Design the hollow motor shaft of a robot joint: 2500 rpm, up to 2 N m. Distances run from the front face of the reducer's wave generator toward the tail.

- 0 to 10: wave generator, 18 bore with a flat 0.7 deep; it must not turn or slide.
- 13 to 20: ball bearing 6804 (20 x 32 x 7), pushed toward the tail by a spring.
- 22 to 44: magnet ring, 40 bore, glued.
- 45.5 to 50: brake pack, loose on 22.5: a wave spring at the front, then a toothed disc between two facings.
- 50 to 51.5: brake collar, pressed on 20; it must stop at 50.
- 51.5 to 58.5: second 6804.
- 61 to 63.5: code ring, 18 bore, pressed.
- 57.5 to 63.5: inside, a polymer bush of 14.

A 12 mm cable tube runs through the whole shaft at a different speed, touching only the bush. We need four a year.

Diameters follow from the cable tube and the bearings, so strength is no issue. At the flat, where the wall is thinnest at 1.8 mm, 2 N m gives about 2000 / (2 · 189 · 1.8) = 3 MPa. C45 is chosen for hard-wearing seats and turns well. The shaft is turned from both ends and blackened.

The bore is 13, which keeps 0.5 mm round the tube. At the tail it opens to 14 for the bush.

Outside, the steps fall from the middle to both ends, so everything slides on from its own side. The magnet seat is 39.94, with room for glue, and ends at a 43 mm flange. That flange also backs the brake spring. The shoulder at 50 stops the collar, and so sets the spring's height.

Bearing seats are 20.01, for a light press. The wave generator sits between the bearing step and a circlip, in a groove 1.3 wide. A milled flat drives it. The nose runs 3.2 mm past the generator to hold the clip. Overall length is 66.7.

The part in CadQuery (millimetres):

```python
"""Large rotor shaft, along z. The wave generator's front face lies at z = -52, and the tail points toward -z."""

import cadquery as cq

LEAD_IN = 0.5  # chamfer on the front edge of the magnet seat
K5 = 0.01  # a shaft over the bore of its ball bearing
GLUE = 0.06  # play of a glued round seat
EDGE = 0.3  # chamfer on the other edges

STAR_T = 1.5
BUSH_LONG = 6
FACING_T, COLLAR_LONG = 0.5, 1.5
CODE_RING_T = 2.5

spline_w, screw, flat = 10, 4, 0.7
stack, coil, rotor_bore, tube_d = 18, 5, 40, 12
shaft_d, ball_w = 20, 7  # ball bearing 6804
seat_d, star_seat = shaft_d - 2, shaft_d + 2.5
groove, clip = 17, 1.2  # DIN 471: groove, thickness

z_spline = -52
z_back = z_spline - spline_w
z_seat = z_back - screw - 4
z_ball = z_back - 3 - ball_w
z_stack = z_seat - coil - 1 - stack
z_star = z_stack - coil - 1 - STAR_T
z_cover = z_star - FACING_T - COLLAR_LONG
z_end = z_cover - ball_w - 1.5

inner, bush, shoulder, seat, top = tube_d + 1, tube_d + 2, star_seat, rotor_bore - GLUE, z_stack + stack + 2
plug, journal, rim = seat_d + K5, shaft_d + K5, rotor_bore + 3
nose, tail, code, collar = z_spline + clip + 2, z_end - 1 - CODE_RING_T, z_end - 1, z_cover + COLLAR_LONG

# (diameter, z) points of the half section
profile = [
    (inner, nose),
    (plug - 2 * EDGE, nose),
    (plug, nose - EDGE),
    (plug, z_spline + clip + 0.1),
    (groove, z_spline + clip + 0.1),
    (groove, z_spline),
    (plug, z_spline),
    (plug, z_back),
    (journal - 2 * EDGE, z_back),
    (journal, z_back - EDGE),
    (journal, z_ball),
    (shoulder, z_ball),
    (shoulder, top),
    (seat - 2 * LEAD_IN, top),
    (seat, top - LEAD_IN),
    (seat, z_stack - 2),
    (rim, z_stack - 2),
    (rim, z_stack - 3.5),
    (shoulder, z_stack - 3.5),
    (shoulder, collar + EDGE),
    (shoulder - 2 * EDGE, collar),
    (journal, collar),
    (journal, code + EDGE),
    (journal - 2 * EDGE, code),
    (plug, code),
    (plug, tail + EDGE),
    (plug - 2 * EDGE, tail),
    (bush + 2 * EDGE, tail),
    (bush, tail + EDGE),
    (bush, tail + BUSH_LONG),
    (inner, tail + BUSH_LONG),
]

shaft = (
    cq.Workplane("XZ")
    .polyline([(d / 2, z) for d, z in profile])
    .close()
    .revolve(360, (0, 0, 0), (0, 1, 0))
)

# the flat that drives the wave generator
flat_cut = (
    cq.Workplane("XY", origin=(flat - seat_d / 2, 0, z_back))
    .box(seat_d, 2 * seat_d, -z_back, centered=(False, True, False))
    .translate((-seat_d, 0, 0))
)

result = shaft.cut(flat_cut)
```
